We need the moving half of a folding joint in a drone's arm. x runs outward along the arm from the fold, z up, in mm.

- The carbon arm tube, 35 outside and 31 inside, starts at x 15. It has a 3.1 hole on its −y side at x 26.
- The fixed half has a fork with a vertical pivot at (0, −27) on an 8 mm bush. Between its eyes, z −16.5 to 17.3 is free. A spring draws the moving half down onto a bronze washer on the lower eye, which brakes the fold. The arm folds 130° toward −y, where a flat on the moving half must meet the fork's heel.
- The fixed half fills the +y side of the joint from x 0 to 30.
- A locking sleeve closes over both on a 1:10 cone, 46.4 across at x 10. Its M44 × 2 thread lies at x 38 to 55 when tight and may go 5 further inward. It must unscrew outward and slide away along the arm through its 41.7 bore.
- A 16 mm plug passes along the axis.

The rotor lifts with 150 N at x 400. Chemicals and dust are normal. Yearly need: 12,000.

The tube is carbon, so I bond it rather than bolt it. A socket from x 15 to 68 gives 53 mm, one and a half diameters. The moment at its middle is 150 × 358 = 54 N m. Up to x 30 the socket is only a half shell on the −y side, so the tube bears there on half its width, and the moment presses on the bond with about 5 MPa at x 15. A 3 mm pin at x 26 backs up the glue; it sits level with the axis, where lift bends the tube least.

I die-cast the piece in A380, then bore the socket to 35.1 mm and cut the M44 thread on a lathe. The thread runs from x 33 to 50 and leaves 3.2 mm of wall under its root. Beyond it the outside drops to 41.4 mm, so the sleeve slides off.

The lug is one block, 33 mm high. If the sleeve is loose, it takes the lift's 60 N m as a couple over that height, and I estimate 90 MPa in it against a yield of 160. Its lower face is square to the pivot. Three shallow grooves run round it.

CAD program (build123d, mm):

```python
"""Hinge arm."""

from collections import namedtuple
from math import radians, tan
from build123d import *

DRAFT = 1
RIB_DRAFT = 0.6
TUBE_D, TUBE_WALL = 35, 2
TUBE_BORE = TUBE_D - 2 * TUBE_WALL
TUBE_PLAY, LEAD_IN = 0.1, 0.8  # in every socket for an arm's tube
ARM_TUBE_START = 15
PIVOT_Y = -27
LUG_R, LUG_HALF, LUG_PLAY, LUG_ROOT = 8.5, 16.5, 0.3, -13
LUG_GROOVES, LUG_GROOVE = (-7, 0, 7), (3, 1.2)  # heights; width and depth
LUG_POCKETS, LUG_POCKET_D = ((-18, 11.5), (-18, -11.5)), 2.6  # they core the two lumps where lug and shell meet
BUSH_D = 8
PIVOT_CORE = 7.4
LAP_L = 30
LAP_D = (46.4, 44.4)
CONE_START = 10
SCARF = 2
LOCK_THREAD = 44
THREAD_END = 50
MOUTH_D = 41.4
MOUTH_END = 68
ARM_PIN_X, ARM_PIN_HOLE = 26, 3.1  # in the neutral plane and clear of the thread


def slope(angle):
    return tan(radians(angle))


def outline(points, radius=0):
    if sum(a[0] * b[1] - a[1] * b[0] for a, b in zip(points, [*points[1:], points[0]])) < 0:
        points = points[::-1]
    with BuildSketch(mode=Mode.PRIVATE) as sketch:
        Polygon(*points, align=None)
        if radius:
            fillet(sketch.vertices(), radius)
    return sketch.sketch


def turned(profile, along=Axis.Z, mode=Mode.ADD):
    """Revolves (radius, station) points about Z or X."""
    section = Plane.XZ * outline(profile if along == Axis.Z else [(s, r) for r, s in profile])
    return revolve(section, along, mode=mode)


def pin(d, start, end, draft=0, along=Axis.Z, at=(0, 0), mode=Mode.ADD):
    """A round boss or hole, d across at its start, that widens by the draft toward its end. at: the other two coordinates, or a list of such."""
    k, length = [Axis.X, Axis.Y, Axis.Z].index(along), abs(end - start)
    planes = [Plane((*p[:k], start, *p[k:]), z_dir=along.direction * (end - start)) for p in (at if isinstance(at[0], tuple) else [at])]
    add([Solid.make_cone(d / 2, d / 2 + length * slope(draft), length, p) if draft else Solid.make_cylinder(d / 2, length, p) for p in planes], mode=mode)


def hole(d, start, end, draft=0, along=Axis.Z, at=(0, 0)):
    pin(d, start, end, draft, along, at, Mode.SUBTRACT)


def pad(sketch, start, end, draft=0, on=Plane.XY, mode=Mode.ADD):
    """A sketch drawn out from start to end along the plane's normal; it narrows by the draft."""
    return extrude(on.offset(start) * sketch, end - start, taper=draft, mode=mode)


def block(x0, x1, y0, y1, start, end, draft=0, on=Plane.XY, mode=Mode.ADD):
    """A rectangle drawn out from start to end; it narrows by the draft."""
    less = abs(end - start) * slope(draft)
    return prism([(x0, y0), (x1, y0), (x1, y1), (x0, y1)], start, end, 0, less, on, mode)


def inset(points, by):
    """An anticlockwise polygon with its sides moved inward."""
    corners = [Vector(p) for p in points]
    normals = [Vector(0, 0, 1).cross(b - a).normalized() for a, b in zip(corners, [*corners[1:], corners[0]])]
    return [c + (m + n) * (by / (1 + m.dot(n))) for c, m, n in zip(corners, [normals[-1], *normals], normals)]


def prism(points, start, end, inset_start, inset_end, on=Plane.XY, mode=Mode.ADD):
    """A flat-sided solid between two insets of one anticlockwise polygon."""
    a, b = ([on.from_local_coords(p + Vector(0, 0, z)) for p in inset(points, by)] for z, by in ((start, inset_start), (end, inset_end)))
    sides = [[a[k - 1], a[k], b[k], b[k - 1]] for k in range(len(a))]
    solid = Solid(Shell([Face(Wire.make_polygon(corners)) for corners in (a[::-1], b, *sides)]))
    if mode != Mode.PRIVATE:
        add(solid, mode=mode)
    return solid


Drilled = namedtuple("Drilled", "at along d depth tap reamed sunk", defaults=(0, False, 0))  # sunk: the diameter of a countersink


def drill(holes):
    """Holes that are drilled in a jig and end in the drill's point; a tapped one is drawn at its thread's diameter."""
    sections = [outline([(0, 0), ((h.tap or h.d) / 2, 0), ((h.tap or h.d) / 2, h.depth - (h.tap and h.tap - h.d)), *[(h.d / 2, h.depth)] * bool(h.tap), (0, h.depth + h.d / 2 * slope(31))])
                for h in holes]
    add([Plane(h.at, z_dir=h.along) * Solid.revolve(Plane.XZ * section.face(), 360, Axis.Z) for h, section in zip(holes, sections)], mode=Mode.SUBTRACT)
    for h in holes:
        if h.sunk:
            add(Solid.make_cone(h.sunk / 2, 0, h.sunk / 2, Plane(h.at, z_dir=h.along)), mode=Mode.SUBTRACT)


DOWN = (0, 0, -1)
PLUS_Y = (0, 1, 0)


def scarf(side, end):
    """One side of the lap that the two hinge halves share."""
    return outline([(0, 0), (end, end * slope(SCARF)), (end + side * 0.5, side * 30), (0, side * 30)])


def braked_layer(half, draft, mode, play=0):
    """A layer whose lower face is square to the pivot for the fold's brake; the upper face takes the draft of both, and the play."""
    pad(outline([(0, -half), (-45, -half), *[(y, half + play + (y - PIVOT_Y) * slope(2 * draft)) for y in (-45, 0)]]), -60, 60, on=Plane.YZ, mode=mode)


def pivot_core(up, mode=Mode.ADD):
    """The upper or lower half of the cast hole for the pivot."""
    pin(PIVOT_CORE, up * (LUG_HALF + 0.5), 0, -DRAFT, at=(0, PIVOT_Y), mode=mode)


def socket_core(mode=Mode.ADD):
    """The cast hole for the arm's tube, with stock for boring."""
    pin(TUBE_D - 0.4, MOUTH_END, ARM_TUBE_START, -RIB_DRAFT, Axis.X, mode=mode)


def hinge_arm_casting():
    wide, deep = LUG_GROOVE
    with BuildPart() as grooves:
        for z in LUG_GROOVES:
            block(-20, 20, z - wide / 2, z + wide / 2, 1 - PIVOT_Y, 45, -DIE_DRAFT, Plane.XZ)
        hole(2 * (LUG_R - deep), -LUG_HALF, LUG_HALF, at=(0, PIVOT_Y))
    with BuildPart() as lug:  # one block over its whole height: it carries the rotor's lift as a couple
        with BuildSketch():
            add(outline([(0.2 - LUG_R, LUG_ROOT - 4), (-LUG_R, PIVOT_Y), (0, PIVOT_Y - LUG_R), (LUG_R - 2, PIVOT_Y - LUG_R), (LUG_R, PIVOT_Y - LUG_R + 2),
                         (LUG_R + 0.4, LUG_ROOT + 3), (0.2, LUG_ROOT + 3), (0.2, LUG_ROOT - LUG_PLAY), (-4, LUG_ROOT - 1)]))
            with Locations((0, PIVOT_Y)):
                Circle(LUG_R)
        extrude(amount=30, both=True)
        braked_layer(LUG_HALF, RIB_DRAFT, Mode.INTERSECT)
    with BuildPart() as half:
        turned([(0, 0), (LAP_D[0] / 2, 0), (LAP_D[0] / 2, CONE_START), (LAP_D[1] / 2, LAP_L), (LOCK_THREAD / 2, LAP_L + 1), (LOCK_THREAD / 2, THREAD_END - 1.3),
                (MOUTH_D / 2, THREAD_END), (MOUTH_D / 2, MOUTH_END - 0.5), (MOUTH_D / 2 - 0.5, MOUTH_END), (0, MOUTH_END)], Axis.X)
        pad(scarf(1, LAP_L + 0.2), -30, 30, mode=Mode.SUBTRACT)
        add(lug.part)
        hole(TUBE_BORE + 1, ARM_TUBE_START, -LUG_R - 1, DIE_DRAFT, Axis.X)
        hole(LUG_POCKET_D, 0.5, -LUG_R - 1, 3, Axis.X, LUG_POCKETS)
        socket_core(Mode.SUBTRACT)
        add(grooves.part, mode=Mode.SUBTRACT)
        for up in (1, -1):
            pivot_core(up, Mode.SUBTRACT)
    return half.part


HINGE_ARM_HOLES = [Drilled((0, PIVOT_Y, LUG_HALF + 0.5), DOWN, BUSH_D, 2 * LUG_HALF + 4, reamed=True, sunk=BUSH_D + 1.6),
                   Drilled((ARM_PIN_X, -LAP_D[0] / 2, 0), PLUS_Y, ARM_PIN_HOLE, 8)]
DIE_DRAFT = 2

casting = hinge_arm_casting()
with BuildPart() as half:
    add(casting)
    hole(TUBE_D + TUBE_PLAY, ARM_TUBE_START, MOUTH_END, along=Axis.X)
    hole(TUBE_D + TUBE_PLAY, MOUTH_END - LEAD_IN, MOUTH_END, 45, Axis.X)
    drill(HINGE_ARM_HOLES)

result = half.part
```
